This is the piece that touches the sample tray. Two pads face each other on posts that stand 65 mm apart with the gripper open and 58.6 closed. One pair must hold trays 52 and 43 mm wide, clear each by 1.5 mm a side when open, and be changed over by hand without tools. Datum: the finger's top face. The post has a 5.5 mm neck with a friction O-ring that wants a 5.6 mm bore, and a head, 6.3 mm across, from 4.65 to 6.15 up. The tray's side is gripped from 2.2 mm up, over 3 mm, with 58 N. It must not be marked. Up to 80 °C; 2,000 pads a year.

A block that is longer than it is wide, turned by a quarter, serves both trays. For the 52 mm tray the face must stand 3.3 to 5.0 mm from the post's axis, and for the 43 mm tray 7.8 to 9.5. I take 4.7 and 9.2, so the pad is 9.4 x 18.4 mm and clears either tray by 1.8 mm a side.

It is 6.1 mm thick. A 6.4 mm counterbore, 1.55 deep, sinks the post's head and leaves a web of 4.55 between head and finger, which turns with 0.1 mm of end play. Chamfers lead the post and its O-ring into the bore.

On its narrow end the pad presses with 58 N on 9 x 3 mm, about 2 MPa. Acetal bears that, slides well on the post and is softer than a hard tray. At this number it is milled from stock, with all outer edges broken by 0.2 mm.

The part in OpenSCAD (millimetres):

```openscad
// Pad. Turns stiffly on its post, to lie across the travel or along it.

$fn = 96;

PLAY = 0.05;  // turned or reamed running fit
EDGE = 0.2;  // broken edge
LEAD = 0.3;  // lead-in chamfer
POST_HEAD_H = 1.5;
PAD_L = 18.4;
PAD_W = 9.4;
PAD_H = 6.1;
PAD_SINK_D = 6.4;
PAD_HOLE = 5.6;
eps = 0.01;

module outline() {
    hull() {
        square([PAD_W, PAD_L - 2 * EDGE], center = true);
        square([PAD_W - 2 * EDGE, PAD_L], center = true);
    }
}

module block() {
    hull() {
        translate([0, 0, EDGE])
            linear_extrude(PAD_H - 2 * EDGE)
                outline();
        linear_extrude(PAD_H)
            offset(delta = -EDGE)
                outline();
    }
}

// A hole down from z = 0 in two steps, with a chamfered mouth and a broken edge at the step.
module stepped_hole() {
    sink = POST_HEAD_H + PLAY;
    rotate_extrude()
        polygon([
            [0, eps],
            [PAD_SINK_D / 2 + LEAD + eps, eps],
            [PAD_SINK_D / 2, -LEAD],
            [PAD_SINK_D / 2, -sink],
            [PAD_HOLE / 2 + EDGE, -sink],
            [PAD_HOLE / 2, -sink - EDGE],
            [PAD_HOLE / 2, -PAD_H - eps],
            [0, -PAD_H - eps]
        ]);
}

module pad() {
    difference() {
        block();
        translate([0, 0, PAD_H])
            stepped_hole();
    }
}

pad();
```
